A chair's seat rail is held at its rear end by a screw, and this piece gives the screw its thread. The rail is steel tube, 16 mm outside with a 10 mm bore. Behind it stands a collar with a flat 14 mm end face. Measured forward from that face, the screw's plain 8 mm shank reaches 5.5 mm and tapers off by 7.5 mm; its M6 thread runs from 8.5 to 17.5 mm. The shank must locate the rail sideways. Clamping force is 8.3 kN, and the joint passes about 600 N of shear. The piece must stay in the rail when the screw is out. 6,000 are needed a year.

The piece has to be a nut and a dowel socket in one. It is turned from S355 bar, 18 mm long overall, and brazed into the rail. The 9.8 mm body leaves 0.1 mm a side for the braze to flow, and a 0.5 mm chamfer leads it in.

A 14 mm flange, 1 mm thick, stops it at the rail's end and gives the collar a flat steel face. The first 8.5 mm is bored to 8.2 mm, so the shank fits closely. The remaining 9.5 mm is tapped M6 and takes all 9 mm of the screw's thread.

Round the shank the nut's wall is only 0.8 mm. Alone it would see 8,300 / 22.6 mm² = 367 MPa under the clamp, above yield. The braze lets the rail's 3 mm wall share that force, so the joint has to be filled along its length.

The part in CadQuery (millimetres):

```python
"""Rail nut. Its flange, on z = 0, lies between the collar and the rail's end."""

import cadquery as cq

RAIL_D = 16
RAIL_WALL = 3  # the seat pulls on each rail with 1.2 kN
LEAD_IN = 0.5
COLLAR_NECK_D = 14
NUT_D, NUT_L, NUT_FLANGE_T, NUT_PILOT_L = RAIL_D - 2 * RAIL_WALL - 0.2, 18, 1, 8.5  # brazed into the rail
SHANK_HOLE_D = 8.2
SCREW_D = 6

nut = (
    cq.Workplane("XY")
    .circle(COLLAR_NECK_D / 2)
    .extrude(NUT_FLANGE_T)
    .union(cq.Workplane("XY").circle(NUT_D / 2).extrude(NUT_L))
    .faces(">Z")
    .edges()
    .chamfer(LEAD_IN)
    .faces("<Z")
    .workplane()
    .cboreHole(SCREW_D, SHANK_HOLE_D, NUT_PILOT_L)  # tapped M6
)

result = nut
```
